Two copper arms lie side by side with a 1 mm slit between them and up to 4 V across it. Solder beads drop on them, and one bead could short them. Fill the slit.

Datum: the arms' front end, at their underside; y rearward, z up. The arms are 63 long and 16 high. On their front 12 mm sit two brass jaws, up to z 24, with the same slit. In front of the jaws, from y −3 to 0, are the pads of a heating bar, 1.6 apart and up to z 23. The heads of their screws stand out in front to y −6, and the two inner ones, one on each pad, are 1.5 apart. The fixtures ahead of them come back to y −8.5 at most. The bar itself, at up to 350 °C, bridges the gap from z 31.

The arms rise under a fixed block that begins at y 35. At the top of the lift cylinder's full 10 mm stroke its underside is at z 17; at the usual lift of 8 mm it is at z 19. Ahead of it all is open to falling solder. We make 200 machines a year, with one of these in each.

A bead lying flat across a flush slit would still bridge it, so the filler has to stand proud everywhere in the open. It is a 1 mm leaf of phenolic laminate, milled to its outline and glued to one arm.

From y −7 to 14 it is 25 high, 1 mm over the jaws, and it also parts the heating bar's pads and their screw heads. Its top stays 6 mm under the hot bar. Whether the laminate chars there has to be tested.

The screw heads set its front edge. They reach y −6, so if the leaf ended with the pads at y −3, a bead lodged in the 1.5 mm between the inner two would short the arms. At y −7 it stands 1 mm out in front of the heads. It passes between them with 0.25 mm on each side and stays 1.5 mm clear of the fixtures.

Behind the jaws it drops to z 18, 2 mm proud of the arms. That would strike the fixed block, whose underside comes down to z 17. So the leaf slopes from 18 at y 32 to 16 at y 36 and runs on flush under the block, leaving the 1 mm that the arms have. It ends with the arms at y 63. The two inside corners have a 2.2 mm radius for the cutter.

The slope ends 1 mm inside the block's edge, because the block covers the slit only from y 35. If the leaf were flush from y 33, a bead lying across the 2 mm between would short the arms. At y 35 the leaf is at z 16.5: still 0.5 mm proud of the arms, and 0.5 mm under the block at full stroke.

CAD program (build123d, mm):

```python
"""Slit insulator. Fills the slit between the lower arms against solder beads: proud of them in the open, and flush under the fixed block."""

from build123d import *

UP, DOWN, LEFT, RIGHT, FRONT, BACK = (Vector(v) for v in [(0, 0, 1), (0, 0, -1), (-1, 0, 0), (1, 0, 0), (0, -1, 0), (0, 1, 0)])


def both(size, middle=0):
    return middle - size, middle + size


GROOVE = 1
FOOT_H = 10
BASE_H = 70
DECK_T = 15
DECK_Z = FOOT_H + BASE_H + DECK_T
GUIDE = {"15C": dict(rail=(15, 10), block=(32, 16, 42), holes=(25, 20), pitch=40, m=4, rail_thread=7, block_thread=4),
         "9H": dict(rail=(9, 6.5), block=(20, 10, 40), holes=(15, 16), pitch=20, m=3, rail_thread=5.5, block_thread=3)}
GUIDE["15H"] = {**GUIDE["15C"], "block": (32, 16, 59), "holes": (25, 25)}
GUIDE_H = GUIDE["15C"]["block"][1]
CARRIAGE_T = 15
STAGE_Z = DECK_Z + GUIDE_H + CARRIAGE_T - GROOVE
FIXTURE_H = 23
WORK_Z = STAGE_Z + FIXTURE_H
POST_Y = -88
LAMINATE_T = 2
RAM_Y = -90
LIFT = 8
ARM_X = (0.5, 18.5)
ARM_Y = (-42, 31)
JAW_T = 5
BLADE_T = 3
BLADE_PAD = 3.5
BLADE_L = 14.5
BLADE_Y = POST_Y + RAM_Y + ARM_Y[0] - JAW_T     # the thermodes' rear faces
LIFT_Y = -192
LIFT_Z = DECK_Z + 1
LIFT_T = 8
EAR_Y = 11
EAR_HALF = 9
LOWER_Z, LOWER_H, LOWER_L = LIFT_Z + LIFT_T + LAMINATE_T, 16, 63
LOWER_ROW = WORK_Z - LIFT - BLADE_L - LOWER_Z
JAW_HALF = BLADE_PAD + 1
LOWER_JAW_L = 12
LEAF_PROUD = 2
LEAF_AHEAD = 4                                  # the slit leaf: its reach ahead of the heating bar, 1 past the 3 mm screw heads
LEAF_RAMP, LEAF_R = (-1, 3), 2.2                # foot and top of its ramp, ahead of the lower block's edge: the foot lies under the block
HOOD_Y = LIFT_Y + EAR_Y - EAR_HALF


def outline(corners):
    """A polygon; a third number rounds its corner."""
    with BuildSketch() as shape:
        Polygon(*[c[:2] for c in corners], align=None)
        for u, v, *radius in corners:
            if radius:
                fillet(shape.vertices().sort_by_distance((u, v, 0))[0], radius[0])
    return shape.sketch


def prism(axis, corners, span, mode=Mode.ADD):
    """Extrudes an outline along x, y or z."""
    plane, way = {"x": (Plane.YZ.offset(span[0]), RIGHT), "y": (Plane.XZ.offset(-span[0]), BACK), "z": (Plane.XY.offset(span[0]), UP)}[axis]
    extrude(plane * outline(corners), span[1] - span[0], way, mode=mode)


step, low, high = LOWER_JAW_L + LEAF_PROUD, LOWER_H + LEAF_PROUD, LOWER_ROW + JAW_HALF + 1
front = -BLADE_T - LEAF_AHEAD
foot, top = (HOOD_Y - BLADE_Y - ahead for ahead in LEAF_RAMP)
with BuildPart() as leaf:
    prism("x", [(front, 0), (LOWER_L, 0), (LOWER_L, LOWER_H), (foot, LOWER_H, LEAF_R), (top, low), (step, low, LEAF_R), (step, high),
                (front, high)], both(ARM_X[0]))

result = leaf.part
```
